- Sits in the joint between a worm's housing tube and the gearbox that drives it. It centres one on the other, carries the worm's thrust across and keeps their greases apart.
- Datum: the joint face, z positive into the gearbox.
- Tube side: 40 mm bore; the outer ring of a taper roller bearing ends at z −4.
- Gearbox side: 42 mm bore with a 20° lead-in; the outer ring of a 6004 bearing starts at z 11.5.
- Worm shaft: 17 mm diameter up to z 1, turning at 66 rpm.
- Gearbox shaft: 20 mm from z 4, with a circlip 27 mm across at z 10.3 to 11.5.
- Thrust: 4.3 kN rated, 14.7 kN rarely.
- Quantity: 600 a year.

The ring is a spacer, a spigot and a seal carrier in one. All its faces are round, so it is turned from stainless 304 bar and parted off.

It is 15.5 mm long and fills the space between the two bearings. Diameters of 39.95 and 41.95 mm locate it in the two bores. A 30 mm pocket, open toward the worm, takes a 17 × 30 × 7 lip seal, whose lip runs on the plain part of the worm shaft. Behind the seal a 28 mm shoulder stops it, and a 34 mm bore clears the circlip.

An O-ring of 2 mm cord on a 38.7 mm groove floor closes the outside, squeezed by about 17%. Where groove and 34 mm bore overlap, 268 mm² is left. The rare 14.7 kN gives 55 MPa there.

The part in build123d (millimetres):

```python
"""Gland ring."""

import math
from collections import namedtuple
from build123d import *

COARSE = {2: 0.4, 2.5: 0.45, 3: 0.5, 4: 0.7, 5: 0.8, 6: 1, 8: 1.25, 10: 1.5, 12: 1.75, 14: 2, 16: 2}
BREAK = 0.5  # lead-in on square outer corners, less on short steps; the groove's edges are left unbroken
LEAD_IN, LEAD_IN_L = 20, 1.3  # angle and length of the cone in a bore's mouth that an O-ring enters, to ISO 3601-2: it opens wider than the ring
Turned = namedtuple("Turned", "outside bore grooves inner_grooves threads inner_threads rounds", defaults=[()] * 6)


def steps(z, *rows):
    """Corners of a stepped outline that starts at z. A row is (diameter, to) or, for a cone, (diameter, last diameter, to)."""
    corners = []
    for *d, to in rows:
        corners += [c for c in ((d[0], z), (d[-1], to)) if c not in corners[-1:]]
        z = to
    return corners


def lead_in(d, length=LEAD_IN_L):
    """The diameter at the mouth of a bore's lead-in."""
    return round(d + 2 * length * math.tan(math.radians(LEAD_IN)), 2)


TUBE_BORE = 40
PILOT = 4
GLAND_T, WORM_SEAL, WORM_SEAL_Z, GLAND_SEAL, GLAND_SEAL_Z = 11.5, (17, 30, 7), 3.3, 38.7, 6.5  # the two seals shut the gearbox off from the worm's housing tube
GLAND = Turned(steps(-PILOT, (TUBE_BORE - 0.05, 0.3), (41.95, GLAND_T)), steps(-PILOT, (WORM_SEAL[1], WORM_SEAL_Z), (28, WORM_SEAL_Z + 3), (34, GLAND_T)),
               [(GLAND_SEAL, GLAND_SEAL_Z - 1.35, GLAND_SEAL_Z + 1.35)])  # centres the gearbox, and passes the worm's thrust to it


def outline(piece):
    """The half section of a turned piece as (diameter, z) corners, up the outside and down the bore, with its square outer corners broken."""
    (_, low), (_, high), bore = piece.outside[0], piece.outside[-1], list(piece.bore)
    inside = [(0, high), (0, low)] if not bore else [*([(0, high), (0, bore[-1][1])] if bore[-1][1] < high else []), *bore[::-1], *([(0, bore[0][1]), (0, low)] if bore[0][1] > low else [])]
    ring, broken = [Vector(d / 2, z) for d, z in [*piece.outside, *inside]], []
    for before, corner, after in zip(ring[-1:] + ring, ring, ring[1:] + ring[:1]):
        come, go = corner - before, after - corner
        size = min(BREAK, come.length / 2.5, go.length / 2.5)
        square = corner.X > 0 and come.normalized().cross(go.normalized()).Z > 0.99 and size > 0.15
        broken += [corner - come.normalized() * size, corner + go.normalized() * size] if square else [corner]
    return [(round(2 * p.X, 3), round(p.Y, 3)) for p in broken]


def half(points):
    """A face in the XZ plane from (diameter, z) corners."""
    return Face(Wire.make_polygon([(d / 2, 0, z) for d, z in points]))


def section(piece):
    """The face that a turned piece is revolved from, with its grooves."""
    face = half(outline(piece))
    for grooves, open_to in ((piece.grooves, 1000), (piece.inner_grooves, 0)):
        for d, start, end in grooves:
            face = face.cut(half([(d, start), (open_to, start), (open_to, end), (d, end)])).faces()[0]
    for d, z, radius in piece.rounds:
        face = face.fillet_2d(radius, face.vertices().sort_by_distance((d / 2, 0, z))[:1])
    return face


def hole_pitch(hole):
    return hole.pitch or COARSE[hole.d]


def hole_line(hole):
    """A hole's wall from its mouth inward, as (diameter, depth). A blind tapped hole is drilled three pitches deeper."""
    line = [(lead_in(hole.d, hole.lead), 0), (hole.d, hole.lead)] if hole.lead else [(hole.d, -1 if hole.through else 0)]
    line.append((hole.d, hole.depth))
    if hole.kind == "tap" and not hole.through:
        pitch = hole_pitch(hole)
        line += [(hole.d - pitch, hole.depth), (hole.d - pitch, hole.depth + 3 * pitch)]
    if hole.kind == "ream" and not hole.through:
        line += [(hole.d - 0.2, hole.depth), (hole.d - 0.2, hole.depth + 0.5)]
    if hole.kind in ("tap", "drill", "ream") and not hole.through:
        line.append((0, line[-1][1] + line[-1][0] / 2 / math.tan(math.radians(hole.point / 2))))
    return line


def holes(*listed):
    """Solids to take away for the listed holes."""
    solids = []
    for hole in listed:
        line = hole_line(hole)
        face = half([(0, line[0][1]), *line, *([(0, line[-1][1])] if line[-1][0] else [])])
        solids.append(Plane(hole.at, z_dir=-Vector(hole.out)).location * Solid.revolve(face, 360, Axis.Z))
    return solids


piece = GLAND
drilled = ()

with BuildPart() as part:
    revolve(section(piece), Axis.Z)
    if drilled:
        add(holes(*drilled), mode=Mode.SUBTRACT)

result = part.part
```
